Datum: shaft axis and the middle of an air motor's chamber, Z up.

- Turns air pressure on four vanes into 2.1 N·m; up to 3,000 rpm.
- Chamber: 57 mm bore, its centre 3.5 mm off the shaft, 36.1 mm between plates. Leakage allows gaps of about 0.045 mm.
- Vanes: 3.9 × 15.5 × 35.9 mm; tips run 25 to 32 mm from the shaft.
- Two 3.47 mm push pins link opposite vanes at Z ±4.5.
- Bearings: 6002 with its upper face at −24.75, 6000 with its lower face at 26.95. The plates' bores are 17.8 and 12.8 mm.
- Lip seal for a 15 mm shaft, −45 to −38.
- Coupling: 12.7 mm bore from −51 down, the lower half taken by another shaft from −82.6. Set screws at −57 and −71.
- Side force: 10 N at −944. Thrust: 120 N upward. Stall: 4.5 N·m.
- Oily air; 1,000 a year.

Rotor and shaft are one piece, so nothing can slip, and drum, journals and output end are ground between the same centres. The drum is 49.91 mm in diameter and 36.01 mm long, which gives the 0.045 mm gaps.

Four slots, 4 mm wide, go down to 9 mm from the axis. A vane pushed fully in has 0.5 mm under it, and fully out it still has 8.5 mm in its slot. The push pins' holes are 3.5 mm and cross 9 mm apart, so they never meet.

Journals are 15.005 and 10.005 mm, a light press for the inner rings, with shoulders to press them against. The output end is 12.67 mm with a flat for the set screws.

Below the bearings, the weakest section is the grinding undercut at the coupling's mouth, 12.2 mm in diameter. The side force gives 8.9 N·m there, or 50 N/mm². 42CrMo4 bar at 30 HRC takes this without later hardening.

The model, in CadQuery:

```python
"""Rotor. Rotor in one piece with its shaft; z = 0 is the middle of the vane slots"""

import cadquery as cq

ARM_TOP = 19.5
DRIVE_PLATE_T = 14.5
BODY_H = 36
BORE_D, OFFSET, ROTOR_GAP, END_GAP, GASKET_T = 57, 3.5, 0.045, 0.045, 0.05
ROTOR_D = BORE_D - 2 * (OFFSET + ROTOR_GAP)
ROTOR_L = BODY_H + 2 * (GASKET_T - END_GAP)
BODY_Z = ARM_TOP + DRIVE_PLATE_T + GASKET_T
MID_Z = BODY_Z + BODY_H / 2
DRIVE_BEARING, DEAD_BEARING = (15, 20.4, 32, 9), (10, 15.1, 26, 8)  # 6002, 6000: bore, inner ring, outside, width
SHIM_T = 0.5
JOURNAL_OVER = 0.005
SEAL_SHOULDER = 14
CLIP_LAND = 2.6
BEARING_CLIP = (33.7, 1.2, 3.2)
BEARING_CLIP_Z = SEAL_SHOULDER + CLIP_LAND
DRIVE_BEARING_Z, DEAD_BEARING_Z = BEARING_CLIP_Z + BEARING_CLIP[1] + SHIM_T, 79
DRIVE_NECK_D = 17.5
DEAD_NECK_D = 12.5
UNDERCUT_W, UNDERCUT_DEPTH, CENTRE_HOLE = 2, 0.25, (4, 3.46)  # for grinding the rotor
VANES = 4
VANE_SLOT_W = 4
VANE_SLOT_FLOOR = 9
PUSH_HOLE = 3.5
PUSH_AT = 4.5
SHAFT_D = 12.7
SHAFT_PLAY = 0.03
FLAT_DEPTH = 1
COUPLING_L = 63
COUPLING_Z = -30.5
FLAT_X, FLAT_TURN = SHAFT_D / 2 - FLAT_DEPTH, 180  # the rotor's flat, from its first slot
ROTOR_FLAT_L = COUPLING_L / 2 - 1.5

ROTOR_ENDS = (COUPLING_Z - MID_Z, DEAD_BEARING_Z + DEAD_BEARING[3] + 0.5 - MID_Z)
ROTOR_SHOULDERS = (DRIVE_BEARING_Z + DRIVE_BEARING[3] - MID_Z, DEAD_BEARING_Z - MID_Z)
ROTOR_STEP = ROTOR_ENDS[0] + COUPLING_L / 2 + 0.5
UNDERCUTS = [(SHAFT_D, ROTOR_STEP, -1), (DRIVE_BEARING[0], ROTOR_SHOULDERS[0], -1), (DRIVE_NECK_D, -ROTOR_L / 2, -1),
             (DEAD_NECK_D, ROTOR_L / 2, 1), (DEAD_BEARING[0], ROTOR_SHOULDERS[1], 1)]  # diameter, its shoulder, the side it lies on


def rotor_outline():
    """The rotor's (r, z) corners from the drive end upward."""
    (end, top), (low, high), half = ROTOR_ENDS, ROTOR_SHOULDERS, ROTOR_L / 2
    out, drive, dead, r = (d / 2 for d in (SHAFT_D - SHAFT_PLAY, DRIVE_BEARING[0] + JOURNAL_OVER, DEAD_BEARING[0] + JOURNAL_OVER, ROTOR_D))
    return [(out - 0.5, end), (out, end + 0.5), (out, ROTOR_STEP), (drive - 0.6, ROTOR_STEP), (drive, ROTOR_STEP + 1.5), (drive, low), (DRIVE_NECK_D / 2, low), (DRIVE_NECK_D / 2, -half),
            (r, -half), (r, half), (DEAD_NECK_D / 2, half), (DEAD_NECK_D / 2, high), (dead, high), (dead, top - 0.8), (dead - 0.4, top)]


(end, top), (centre_d, centre_depth) = ROTOR_ENDS, CENTRE_HOLE
rotor = (
    cq.Workplane("XZ")
    .polyline([(0, end + centre_depth), (centre_d / 2, end), *rotor_outline(), (centre_d / 2, top), (0, top - centre_depth)])
    .close()
    .revolve(360, (0, 0, 0), (0, 1, 0))
)

# Undercuts for the grinding wheel
undercuts = (
    cq.Workplane("XZ")
    .pushPoints([(d / 2, z + side * UNDERCUT_W / 2) for d, z, side in UNDERCUTS])
    .rect(2 * UNDERCUT_DEPTH, UNDERCUT_W)
    .revolve(360, (0, 0, 0), (0, 1, 0))
)
rotor = rotor.cut(undercuts)

slots = (
    cq.Workplane("XY")
    .polarArray(VANE_SLOT_FLOOR, 0, 360, VANES)
    .box(ROTOR_D / 2, VANE_SLOT_W, ROTOR_L, centered=(False, True, True))
)
rotor = rotor.cut(slots)

# A push pin runs through from each vane to the one opposite
for plane, z in (("YZ", PUSH_AT), ("XZ", -PUSH_AT)):
    push_hole = cq.Workplane(plane, origin=(0, 0, z)).circle(PUSH_HOLE / 2).extrude(VANE_SLOT_FLOOR, both=True)
    rotor = rotor.cut(push_hole)

# Flat for the coupling's set screws
flat = (
    cq.Workplane("XY")
    .box(2, SHAFT_D, ROTOR_FLAT_L, centered=(False, True, False))
    .translate((FLAT_X, 0, end))
    .rotate((0, 0, 0), (0, 0, 1), FLAT_TURN)
)
rotor = rotor.cut(flat)

result = rotor
```
